- Driven wheel of a 2:1 spur stage between a servo motor and a robot joint's reducer.
- The pinion has 24 teeth of module 1.5 at 20°, is 17 mm wide and runs 54 mm away, axis to axis.
- The reducer's input shaft has a seat 38.03 mm across and 15 mm long, with a shoulder at its inner end and an 8 mm key.
- The chamber is 156 mm across, and its floor lies 4 mm beyond the shaft's end.
- 18 N m at peak, both directions, with frequent reversals; up to 2,000 rpm.
- Closed oil bath.
- The wheel must not creep on its shaft.
- 20 a year.

A 2:1 ratio from 24 teeth gives 48 teeth, and 1.5 × (24 + 48) / 2 = 54 mm matches the centres. The tips come to 75 mm.

The wheel is 15 mm wide, which fills the shaft's seat and lies wholly within the pinion's 17 mm. At peak the teeth carry 18 / 0.036 = 500 N, or about 500 / (15 × 1.5 × 0.4) = 56 MPa at the root. Strength is ample; wear under constant reversing is what calls for 16MnCr5 with a hard case.

The blank is turned, broached for the key and hobbed. After hardening the bore is ground to 38.00 mm, so it grips the shaft by 0.03 mm and the key does not work loose. Half-millimetre chamfers start the press fit. A plain disc is enough: a lightened web would save little at this size.

The model, in CadQuery:

```python
"""A4 gear."""

import math
import cadquery as cq

MODULE, TEETH, WIDTH, BORE = 1.5, 48, 15, 38
KEY_WIDTH, KEY_DEPTH = 8, 3.3  # width of the DIN 6885 key, depth in the hub; bore 38 takes a smaller key than the standard pairs with it, to suit its shaft


def polar(r, angle):
    return r * math.cos(math.radians(angle)), r * math.sin(math.radians(angle))


def gear_outline(m, count):
    """Involute teeth of 20 degrees with a tooth on x, and backlash of a twentieth of the module."""
    pitch_r, base_r = m * count / 2, m * count / 2 * math.cos(math.radians(20))
    involute = lambda r: math.degrees(math.sqrt((r / base_r) ** 2 - 1) - math.acos(base_r / r))
    width = lambda r: math.degrees((math.pi / 2 - 0.05) * m / 2 / pitch_r) + involute(pitch_r) - involute(r)
    low, tip, root = max(base_r + 0.01 * m, pitch_r - 0.85 * m), pitch_r + m, pitch_r - 1.25 * m
    flank = [(r, width(r)) for r in (low + (tip - low) * (k / 4) ** 1.5 for k in range(5))]
    land = 180 / count - math.degrees(0.3 * m / root)
    heel_r, heel_a = root + 0.36 * (low - root), 0.25 * land + 0.75 * flank[0][1]

    sketch = cq.Workplane("XY").moveTo(*polar(root, -land))
    for k in range(count):
        angle = 360 * k / count
        spot = lambda r, a: polar(r, angle + a)
        sketch = (
            sketch
            .threePointArc(spot(heel_r, -heel_a), spot(low, -flank[0][1]))
            .spline([spot(r, -a) for r, a in flank[1:]], includeCurrent=True)
            .threePointArc(spot(tip, 0), spot(tip, flank[-1][1]))
            .spline([spot(r, a) for r, a in flank[-2::-1]], includeCurrent=True)
            .threePointArc(spot(heel_r, heel_a), spot(root, land))
            .threePointArc(spot(root, 180 / count), spot(root, 360 / count - land))
        )
    return sketch.close()


r, lead = BORE / 2, 0.5
bore = (
    cq.Workplane("XZ")
    .polyline([(r + lead, WIDTH), (r, WIDTH - lead), (r, lead), (r + lead, 0), (0, 0), (0, WIDTH)])
    .close()
    .revolve(360, (0, 0), (0, 1))
)
keyway = cq.Workplane("XY").box(r + KEY_DEPTH, KEY_WIDTH, WIDTH, centered=(False, True, False))

result = gear_outline(MODULE, TEETH).extrude(WIDTH).cut(bore).cut(keyway)
```
